We need the insulating floor of a three-pole plug-in relay; everything else stands on it. Datum: x from the socket face inwards, y from the centreline, z from the body's underside.

- Nine blades, 4.75 x 0.5 mm with 4.95 mm roots, at y = 0 and ±10, z = 12.5, 18.5 and 23.1. Two more at y = ±10, z = 5.3, turned 90°. All have 5.55 mm shoulders at x = 3.5.
- Contacts 3.6 mm across at x = 9.2, in the rows at z = 18.5 and 23.1. They break 10 A; the arc must not reach the next pole.
- The magnet's tongue, 10.4 x 1.6 mm with a 10.6 mm root, lies on z = 1.9. Its shoulders rest at x = 8.4 and its end is spread behind the socket face.
- The cover's mouth is 28.3 x 25.2 mm inside, centred on z = 13.6. It stops at x = 5.6. Side windows, x = 3.4 to 5.6 and 5 mm high, pull with 25 N each.

Nearby iron may reach 120 °C. 500,000 a year.

Live parts, arcs and 120 °C call for a stiff, flame-retardant insulator that keeps its size: PBT with 30% glass, injection moulded.

The floor is 3.5 mm thick, so the blades' shoulders land on it. Slots of 4.87 x 0.54 mm let the blades slide through, while the 4.95 mm roots bite by 0.08 mm. A funnel at the inner mouth guides each tip. The shoulders of the six outer blades in the three rows reach y = 12.775, and would shave 0.025 mm off a plain rim, whose inside stands at 12.75. So the rim is relieved beside each of them, 0.2 mm deep and 1 mm high. That leaves 0.175 mm of room, of which a blade can use up 0.06 mm by straying in its slot on the way in. The rim is still 1.1 mm thick there.

Two barriers, 1.8 mm thick, rise to x = 12, past the contacts' edge at 9.2 + 1.8 = 11. A cross rib parts the common row from the contacts.

The tongue is gripped only in a raised seat that ends at x = 8.4, because the wall under it is just 0.8 mm. A recess 0.9 mm deep hides its spread end.

Lugs 4.6 mm high stand out 0.85 mm on both sides, with a ramp for the cover. Their flat undersides lie at x = 3.5. With the mould parted there, they need no slides.

The part in CadQuery (millimetres):

```python
"""Base."""

import cadquery as cq

BLADE_W = 4.75
BLADE_T = 0.5
PITCH = 10
POLES = (-PITCH, 0, PITCH)
COIL_Z = 5.3
COMMON_Z = COIL_Z + 7.2
NO_Z = COMMON_Z + 6
NC_Z = NO_Z + 4.6
SLOT_PLAY, BARB, BITE, FUNNEL = 0.04, 0.2, 0.08, 0.25
WIDTH = 30.6
HEIGHT = 27.2
MID_Z = HEIGHT / 2
WALL, SIDE_WALL = 1, 1.15
DRAFT, FIT = 0.5, 0.1
MOUTH_X = 1.8
SNAP_Z = MID_Z
WINDOW_H = 5
BASE_W, BASE_H = WIDTH - 2 * (SIDE_WALL + FIT), HEIGHT - 2 * (WALL + FIT)
FLOOR, BASE_X, BASE_RIM = 3.5, 5.6, 1.3
RELIEF, RELIEF_H = 0.2, 1  # depth and height in the rim, beside the outer blades' shoulders
BARRIER_X, BARRIER_T, BARRIER_TOP = 12, 1.8, 25.5
RIB_X, RIB_Z, RIB_T = 6.7, 15.6, 2.6
SEAT_X, LUG = 8.4, 0.85
YOKE_T = 1.6
YOKE_Z = 1.9
TONGUE_W = 10.4
TONGUE_RECESS = 0.9
TOE_W = 14
BOBBIN_Z = YOKE_Z + YOKE_T
ON_X = (False, True, True)
FIXED_SLOTS = [(0, y, z) for z in (NC_Z, NO_Z) for y in POLES]
COMMON_SLOTS = [(0, y, COMMON_Z) for y in POLES]
COIL_SLOTS = [(0, side * PITCH, COIL_Z) for side in (-1, 1)]


def whole(half):
    """A half outline and its mirror image."""
    return half + [(x, -y) for x, y in reversed(half)]


def rounded(width, height):
    return cq.Sketch().rect(width, height).vertices().fillet(0.5)


top, bottom = MID_Z + BASE_H / 2, MID_Z - BASE_H / 2
# (y, width, z from, z to, x of the top): pole barriers, cross rib, middle post, yoke seat, coil tag guards
stands = [*[(y, BARRIER_T, RIB_Z, BARRIER_TOP, BARRIER_X) for y in (-PITCH / 2, PITCH / 2)],
          (0, BASE_W - 1, RIB_Z - RIB_T / 2, RIB_Z + RIB_T / 2, RIB_X), (0, 2.8, 24.3, BARRIER_TOP, RIB_X),
          (0, TOE_W, YOKE_Z, BOBBIN_Z + 1.4, SEAT_X), *[(y, 1.4, 2.3, 4.7, SEAT_X) for y in (-12.1, 12.1)]]

parting = cq.Workplane("YZ", origin=(FLOOR, 0, MID_Z))
rim = parting.placeSketch(rounded(BASE_W, BASE_H)).extrude(BASE_X - FLOOR, taper=DRAFT)
# cored out behind the rim
core = parting.placeSketch(rounded(BASE_W - 2 * BASE_RIM, BASE_H - 2 * BASE_RIM)).extrude(BASE_X)
floor = (
    cq.Workplane("ZY", origin=(FLOOR, 0, MID_Z))
    .placeSketch(rounded(BASE_H, BASE_W))
    .extrude(FLOOR, taper=DRAFT)
    .faces("<X").edges().chamfer(0.2)
)
base = rim.cut(core).union(floor)

# (x from, z, width, height): gaps in the rim's sides between the rows, step and opening over the middle pole, shoulder reliefs
for x, z, width, height in [(FLOOR, (NC_Z + NO_Z) / 2, WIDTH, 1.5), (4.4, 9.8, WIDTH, 1),
                            (FLOOR, top, 13, 2 * (top - BARRIER_TOP)), (FLOOR, top, PITCH, 4),
                            *[(FLOOR, row, BASE_W - 2 * (BASE_RIM - RELIEF), RELIEF_H) for row in (NC_Z, NO_Z, COMMON_Z)]]:
    base = base.cut(cq.Workplane(origin=(x, 0, z)).box(BASE_X, width, height, centered=ON_X))

for y, width, z0, z1, x in stands:
    base = base.union(
        cq.Workplane("YZ", origin=(FLOOR, y, (z0 + z1) / 2))
        .rect(width, z1 - z0)
        .extrude(x - FLOOR, taper=DRAFT)
    )

# snap lugs with a lead-in ramp
side = BASE_W / 2
lug = (
    cq.Workplane("XY", origin=(0, 0, SNAP_Z))
    .polyline([(FLOOR, side - 0.1), (BASE_X - 0.1, side - 0.1), (FLOOR + 0.4, side + LUG), (FLOOR, side + LUG)])
    .close()
    .extrude(WINDOW_H / 2 - 0.2, both=True)
)
base = base.union(lug).union(lug.mirror("XZ"))

mouth = (BLADE_T + SLOT_PLAY) / 2
slot_outline = whole([(0, mouth), (FLOOR - 2 * FUNNEL, mouth), (FLOOR, mouth + FUNNEL)])
for plane, slots in (("XZ", FIXED_SLOTS + COMMON_SLOTS), ("XY", COIL_SLOTS)):
    for slot in slots:
        base = base.cut(
            cq.Workplane(plane, origin=slot)
            .polyline(slot_outline)
            .close()
            .extrude((BLADE_W + BARB - BITE) / 2, both=True)
        )

# the tongue is tight only between the seat's cheeks, beyond the thin wall under it
roof = BOBBIN_Z + SLOT_PLAY
tongue = (
    cq.Workplane("XZ")
    .polyline([(0, YOKE_Z), (BASE_X - 2 * FUNNEL, YOKE_Z), (BASE_X, YOKE_Z - FUNNEL), (SEAT_X, YOKE_Z - FUNNEL),
               (SEAT_X, roof + FUNNEL), (SEAT_X - 2 * FUNNEL, roof), (0, roof)])
    .close()
    .extrude((TONGUE_W + BARB - BITE) / 2, both=True)
)
base = base.cut(tongue)

# notch over the middle pole
base = base.cut(cq.Workplane(origin=(0, 0, top)).box(BASE_X, 3.4, 0.8, centered=ON_X))
# recess for the staked end of the yoke
base = base.cut(cq.Workplane(origin=(0, 0, bottom)).box(TONGUE_RECESS, TONGUE_W + 2, 5, centered=ON_X))
# notches under the coil blades
for y in (-PITCH, PITCH):
    base = base.cut(cq.Workplane(origin=(0, y, bottom)).box(MOUTH_X, 3.4, 1.6, centered=ON_X))

result = base
```
